The battery box at the back of a test vehicle needs a removable end, through which a 77 mm wide, 167 mm high battery is slid out. Measured from the floor that the box stands on, the open end is 140 mm wide and 208 mm high. A rim, 28 mm high, crosses the bottom at both sides of the battery's way and holds two M4 nuts, 16 mm up and 53 mm to each side of the middle. The sides and top end in bare sheet edges. The door carries nothing, since the battery is clamped inside, but it must keep drips and fingers out and come off quickly. Production is two a year.

With no load to carry, I drew a plate with a single fold: 1.5 mm 5052-H32, laser-cut, bent and painted against the damp. Below the fold it is flat, so it lies on the box's edges, and one bend is all the press work.

It is 140 mm wide and reaches from 1 mm above the floor to 211 mm, which is 3 mm over the box's top. The 1 mm gap keeps its lower edge from catching on the floor when it is fitted. The corners have a 3 mm radius, so they don't cut a hand.

Only the bottom rim can hold nuts for a flat door, and two M4 screws reach them through 4.5 mm holes at 16 mm height. With those two screws alone, the upper edge merely rests against the box. It isn't sealed, and drips from above land right on that joint. A hand can also spring it open: 15 N at the upper edge, 192 mm above the screws, bends a flat plate by 15 x 192³ / (3 x 70,000 x 39.4) = 13 mm, which lets a finger in.

So a 20 mm lip is folded back over the box's top, 1.5 mm above it to clear the bend. A rubber strip, 1.5 mm thick and 15 mm wide, is glued under the lip along its whole length, and one M4 screw goes through the middle of both into the box's top. Held there too, the plate bends by only 15 x 192³ / (48 x 70,000 x 39.4) = 0.8 mm when the same 15 N pulls halfway up, and by about twice that at a side edge, where it also twists. That is too little for a finger. The lip's screw is tightened first: it draws the door down onto the strip, for which the lower holes leave 0.25 mm of play. Three screws free the door.

The lip's screw needs a nut that the box's top doesn't have. I ask that sheet's designer for an M4 clinch nut, pressed in from below, in the middle of the box's width and 10 mm from the sheet's edge.

The model, in FreeCAD, is the door without its rubber strip:

```python
"""Rear door, drawn lying flat: y is the height above the floor that the box stands on, and z points out of the box."""

import math

import FreeCAD as App
import Part
from FreeCAD import Vector

CLEAR = {3: 3.4, 4: 4.5, 5: 5.5, 6: 6.6}
SHEET_T = 1.5  # the sheet of the battery box and its door
BOX_HEIGHTS = (230, 208)
BOX_W = 140
BOX_T = SHEET_T
DOOR_SCREWS = [(y, 16) for y in (-53, 53)]
DOOR_CLEAR = 1
LIP_L = 20  # reaches this far back over the box's top, with a screw through its middle
LIP_GAP = BOX_T  # over the box's top: room for the bend and the rubber strip

box = 1
lip_z = BOX_HEIGHTS[box] + LIP_GAP  # the height of the lip's underside


def point(y, z):
    return Vector(-BOX_W / 2, y, z)


# The inside bend radius is one thickness
bend_y, bend_z = lip_z - BOX_T, -BOX_T
c = math.sqrt(0.5)
outer_bend = Part.Arc(
    point(bend_y, BOX_T),
    point(bend_y + 2 * BOX_T * c, bend_z + 2 * BOX_T * c),
    point(lip_z + BOX_T, bend_z),
).toShape()
inner_bend = Part.Arc(
    point(lip_z, bend_z),
    point(bend_y + BOX_T * c, bend_z + BOX_T * c),
    point(bend_y, 0),
).toShape()
plate = Part.makePolygon([point(bend_y, 0), point(DOOR_CLEAR, 0), point(DOOR_CLEAR, BOX_T), point(bend_y, BOX_T)])
lip = Part.makePolygon([point(lip_z + BOX_T, bend_z), point(lip_z + BOX_T, -LIP_L), point(lip_z, -LIP_L), point(lip_z, bend_z)])
profile = Part.Wire(plate.Edges + [outer_bend] + lip.Edges + [inner_bend])
door = Part.Face(profile).extrude(Vector(BOX_W, 0, 0))

# The lower corners, and the lip's: the only edges as long as the sheet is thick
corners = [e for e in door.Edges if abs(e.Length - BOX_T) < 1e-4]
door = door.makeFillet(2 * BOX_T, corners)

holes = [Part.makeCylinder(CLEAR[4] / 2, 4 * BOX_T, Vector(x, y, -2 * BOX_T)) for x, y in DOOR_SCREWS]
holes.append(Part.makeCylinder(CLEAR[4] / 2, 4 * BOX_T, Vector(0, lip_z - 2 * BOX_T, -LIP_L / 2), Vector(0, 1, 0)))
door = door.cut(holes)

result = door
Part.show(result)
```
